Seal between a robot's forearm and its side cover, which is taken off for service. Datum: the joint's plane, x along the arm, y across, mm.

- The cover's rim follows a smooth outline; the forearm's flat seat reaches about 0.5 beyond it, and more near the neck. The outline, mirrored about y 0: (90, 0), (90, 13), (93, 24), (108, 35), (138, 44), (175, 47), (215, 48), (255, 47), (288, 43), (318, 38), (340, 36), (358, 31), (371, 18), (376, 0).
- The cover's wall is 2.5 thick, the forearm's about 5.
- M3 screws at (99, 0), (228, ±42), (317, ±32), each in a steel ring, 5 outside, that holds the joint open by 1.6. The cover's bosses there are 10.5 across.
- Five small screws must close it without bending the thin cover.
- Coolant and oil outside, to IP67; a belt runs inside.
- Two per robot, 6,000 a year.

Few, small screws and a thin cover call for a soft seal. Closed-cell NBR sponge gives way under little force, takes up unevenness between the screws, and bears oil and coolant. It is cut from sheet on a steel-rule die.

The sheet is 2.4 mm thick. The steel rings stop the cover at 1.6 mm, so the sponge is squeezed by a third, however hard the screws are tightened.

The band starts 0.3 mm inside the rim, so that it doesn't show or catch, and ends 4.5 mm inside. That covers the cover's whole wall and stays on the forearm's. At each screw it widens to an eye 11 mm across, just larger than the boss, with a 5 mm hole that fits round the steel ring. The eyes join the band, so the gasket is one piece and the rings locate it during fitting.

The part in CadQuery (millimetres):

```python
"""Forearm gasket."""

import math
from itertools import accumulate
import cadquery as cq

FORE_HALF = ((90, 0), (90, 13), (93, 24), (108, 35), (138, 44), (175, 47), (215, 48), (255, 47), (288, 43), (318, 38), (340, 36), (358, 31), (371, 18), (376, 0))
FORE_SCREWS = ((99, 0), (228, 42), (228, -42), (317, 32), (317, -32))
COVER_GASKET_T = 2.4
COVER_GASKET_BAND = (0.3, 4.5)
LIMITERS = {3: (3.2, 5), 4: (4.2, 6)}  # steel rings in the gaskets' eyes, on which the cover screws tighten: bore, outside


def mirrored(half):
    """A whole outline from its upper half."""
    return (*((x, -z) for x, z in half), *half[-2:0:-1])


def tangents(points):
    """The way a smooth closed outline runs at each of its points."""
    steps = [cq.Vector(*b) - cq.Vector(*a) for a, b in zip((points[-1], *points), (*points, points[0]))]
    return [(a * (1 / a.Length ** 2) + b * (1 / b.Length ** 2)).normalized() for a, b in zip(steps, steps[1:])]


def inset(points, by):
    """The points of a smooth anticlockwise outline, moved inward."""
    return [(x - by * run.y, y + by * run.x) for (x, y), run in zip(points, tangents(points))]


def curved(points, like):
    """A closed spline through the points, paced like the outline "like"."""
    pace = [0, *accumulate(math.dist(a, b) for a, b in zip(like, (*like[1:], like[0])))]
    first, *_, final = tangents(points)
    speed = math.dist(points[0], points[-1]) / math.dist(like[0], like[-1])
    return cq.Workplane("XY").spline(
        points,
        tangents=[first * speed, final * speed],
        periodic=True,
        parameters=pace,
        scale=False,
        makeWire=True,
    )


FORE_OUTLINE = mirrored(FORE_HALF)


def cover_gasket(rim, screws, size):
    """A soft band under a cover's rim, with an eye round each screw's limiter"""
    outer, inner = (curved(inset(rim, edge), rim).extrude(COVER_GASKET_T) for edge in COVER_GASKET_BAND)
    eyes = cq.Workplane("XY").pushPoints(screws).circle((1.5 * size + 6.5) / 2).extrude(COVER_GASKET_T)
    holes = cq.Workplane("XY").pushPoints(screws).circle(LIMITERS[size][1] / 2).extrude(COVER_GASKET_T)
    return outer.cut(inner.cut(eyes)).cut(holes)


result = cover_gasket(FORE_OUTLINE, FORE_SCREWS, 3)
```
